- The output shaft of a small robot arm, on which students change grippers. Heights are from the motor's mounting face.
- Motor: 5 mm shaft with a flat, tip at 20 mm. A plate with screw heads lies round it: plate up to 6.35 mm, heads up to 9.35 mm high and at least 15 mm from the axis.
- Ball bearing 8 x 16 x 5 mm, from 27 to 32 mm; its inner ring's rim is 10.6 mm across.
- Housing: narrows to a 13.5 mm hole at 25.6 mm, behind the bearing; ends at 37 mm, with a 9 mm hole.
- Gripper: hub bored 8 mm, 6 mm deep, with a clamping screw.
- Home switch: a Hall sensor beside the shaft at 20 mm, its board 14.5 mm from the axis, needs a 4 x 2 mm disc magnet to pass it.
- Load: 0.5 kg, up to 56.5 mm beyond the bearing's middle and 10 mm off the axis; 0.14 N m.
- 60 a year.

Gripper screws will bite on this shaft again and again, so it is steel, turned from a free-cutting grade and blackened against rust. Strength is no issue: 4.9 N x 56.5 mm on an 8 mm journal gives 277 / 50 = 5.5 MPa.

The rear is a 16 mm collar from 7 to 25 mm. It starts 0.65 mm above the motor's plate. It has a reamed 5 mm bore, an M3 set screw for the motor's flat, and a seat for the magnet at 20 mm. The collar brings the magnet out to 8 mm from the axis, close to the sensor.

A 10.4 mm shoulder meets only the bearing's inner ring. From there an 8 mm journal, 0.009 mm oversize for a light press in the bearing, runs to 33 mm, 1 mm past the bearing. A hub bored exactly 8 mm would not slide on at that size, so from there to the tip at 44 mm, 7 mm beyond the housing, the shaft is 7.98 mm. That gives the hub 0.02 mm of play, and lets the bearing slide up to its seat. The last 6 mm have a flat 0.5 mm deep for the gripper's screw.

The part in FreeCAD (millimetres):

```python
"""Tool spindle. The motor's mounting face is at Z = 4, so heights here are 4 more than those from that face."""

import math
import FreeCAD as App
import Part
from FreeCAD import Vector

TOOL_LEN = 48
BEARINGS = {  # bore, outside, width, inner ring's rim
    "688": (8, 16, 5, 10.6)}
MAGNET_H = 2
MAGNET_SEAT = 4.1
FLAT = 0.5  # depth of the flats that set screws bear on
SHAFT_EDGE = 0.4
JOURNAL_FIT = 0.009
NOSE_LEN = 41
GRIPPER_D, GRIPPER_START = 7.98, 37  # the end that the grippers' 8 mm hubs slide on, clear of the bearing
SPINDLE_Z, SPINDLE_D, SPINDLE_COLLAR, SPINDLE_SET_Z, SPINDLE_MAGNET_Z, SPINDLE_BEARING = 11, 16, 29, 16, 24, 31
Y = Vector(0, 1, 0)
Z = Vector(0, 0, 1)


def bore(d, start, end, at):
    """A round hole along Y from start to end, at (x, z)."""
    x, z = at
    return Part.makeCylinder(d / 2, abs(end - start), Vector(x, start, z), Y * math.copysign(1, end - start))


def block(xs, ys, zs):
    corner = Vector(min(xs), min(ys), min(zs))
    return Part.makeBox(*(abs(b - a) for a, b in (xs, ys, zs)), corner)


def magnet_seat(face, way, at):
    return bore(MAGNET_SEAT, face, face + way * MAGNET_H, at)


def turned(profile):
    """A body of revolution through (radius, z) corners."""
    points = [Vector(r, 0, z) for r, z in profile]
    section = Part.Face(Part.makePolygon(points + points[:1]))
    return section.revolve(Vector(0, 0, 0), Z, 360)


SPINDLE_JOURNAL = (BEARINGS["688"][0] + JOURNAL_FIT) / 2
SPINDLE_PROFILE = [(3.6, TOOL_LEN), (GRIPPER_D / 2, TOOL_LEN - 0.4), (GRIPPER_D / 2, GRIPPER_START), (SPINDLE_JOURNAL, GRIPPER_START),
                   (SPINDLE_JOURNAL, SPINDLE_BEARING), (5.2, SPINDLE_BEARING), (5.2, SPINDLE_COLLAR),
                   (SPINDLE_D / 2, SPINDLE_COLLAR), (SPINDLE_D / 2, SPINDLE_Z)]
SPINDLE_BORE_END, SPINDLE_FLAT = 26, (NOSE_LEN + 1, TOOL_LEN)

spindle = turned(SPINDLE_PROFILE + [(2.5 + SHAFT_EDGE, SPINDLE_Z), (2.5, SPINDLE_Z + SHAFT_EDGE), (2.5, SPINDLE_BORE_END), (0, SPINDLE_BORE_END + 1.5), (0, TOOL_LEN)])
spindle = spindle.cut(bore(3, 0, -SPINDLE_D, (0, SPINDLE_SET_Z)))
spindle = spindle.cut(magnet_seat(-SPINDLE_D / 2, 1, (0, SPINDLE_MAGNET_Z)))
spindle = spindle.cut(block((-8, 8), (FLAT - 4, -8), SPINDLE_FLAT))  # the tool's hub clamps on this flat

result = spindle
Part.show(result)
```
